Decorative piece for the left-hand wheels of a pool robot. It hides the wheel cover's screws and should suggest rotation; 60,000 a year.

Measured from the cover's flat face:

- Flat face: 67.7 mm radius; from there it curves up into a rim 4.5 mm high. The trim must not stand above the rim.
- To be hidden: three screw wells, Ø7.6 mm, at 31 mm radius, 120° apart.
- Fixing: at the same angles, at 43.9 to 47.1 mm radius, three windows of 3.2 × 6.6 mm lead through sleeves 11 mm deep, with a free edge at the bottom to catch on. On the way down each window narrows by 0.13 mm on every side. Beyond the sleeves there is free room until the wheel's web, 17.4 mm below the flat face.
- It must push on by hand and come off again when prised, so that the screws can be reached.
- Sun and pool water; light knocks.

Three screws and three windows on the same lines suggest three arms. Each arm covers one well and one window and ends at 67.5 mm radius, just inside the rim. The arms lean to one side, which gives the look of rotation and makes the part handed.

The body is 3.2 mm thick with bevelled edges, and a low crest brings it to 4.3 mm, below the rim's 4.5 mm.

Each arm carries a hook about 1.6 mm thick and 6 mm wide. Its barb must bend aside by about 0.6 mm over 11 mm, a strain of 1.5 × 1.6 × 0.6 / 11² = 1.2 %, which ASA stands repeatedly. The barb's back slopes at 45°, so a firm pull frees it.

Black ASA keeps its colour in the sun. The piece is injection moulded, with the hooks in the same shot. Each barb is an undercut of 0.7 mm beneath the closed body, so the mould needs a lifter at each hook, which moves outward as the piece is ejected.

The part in CadQuery (millimetres):

```python
"""Left trim."""

import math
import cadquery as cq

DRAFT = 0.7
TRIM_HOOK_R = 47
HOOK_REACH = 11
TRIM_ARM = ((26.5, 14), (67.5, 12), (54, -3.5))  # radius and angle of notch, tip and shoulder


def polar(r, degrees):
    return r * math.cos(math.radians(degrees)), r * math.sin(math.radians(degrees))


def slope(degrees):
    return math.tan(math.radians(degrees))


def grown(corners, by):
    """The same outline, moved outward."""
    points = [cq.Vector(x, y) for x, y in corners]
    out = []
    for k, p in enumerate(points):
        u = (p - points[k - 1]).normalized()
        v = (points[(k + 1) % len(points)] - p).normalized()
        q = p + (u + v).cross(cq.Vector(0, 0, 1)) * (by / (1 + u.dot(v)))
        out.append((q.x, q.y))
    return out


def prism(corners, z0, z1, draft=DRAFT):
    """The outline at z0, narrowing toward z1."""
    return (
        cq.Workplane("XY", origin=(0, 0, z0))
        .polyline(corners)
        .close()
        .workplane(offset=z1 - z0)
        .polyline(grown(corners, -(z1 - z0) * slope(draft)))
        .close()
        .loft(ruled=True)
    )


def hook(reach=HOOK_REACH):
    """A snap arm that hangs from z = 0, with its barb toward +x. The barb's back slopes, so that it can be prised out again."""
    arm = ((-1.7, 0.2), (-1.5, -reach - 3.5), (-0.7, -reach - 3.5), (0.6, -reach - 1.2), (0.6, -reach - 0.7), (-0.1, -reach), (0, 0.2))
    height = reach + 4.2
    inset = 2 * height * slope(0.55)
    sides = (
        cq.Workplane("XY", origin=(0, 0, -reach - 4))
        .rect(8 - inset, 5.8 - inset)
        .workplane(offset=height)
        .rect(8, 5.8)
        .loft(ruled=True)
    )
    return cq.Workplane("XZ").polyline(arm).close().extrude(3, both=True).intersect(sides)


star = [polar(r, angle + 120 * k) for k in range(3) for r, angle in TRIM_ARM[::-1]]
crest = [polar(r, angle + 120 * k) for k in range(3) for r, angle in ((33, -6), (43, 3), (13.5, 12))]

trim = (
    prism(star, 0, 1.2)
    .union(prism(grown(star, -1.2 * slope(DRAFT)), 1.2, 3.2, 27))
    .union(prism(crest, 3.2, 4.3, 45))
)
for k in range(3):
    trim = trim.union(hook().translate((TRIM_HOOK_R, 0, 0)).rotate((0, 0, 0), (0, 0, 1), 120 * k))

result = trim
```
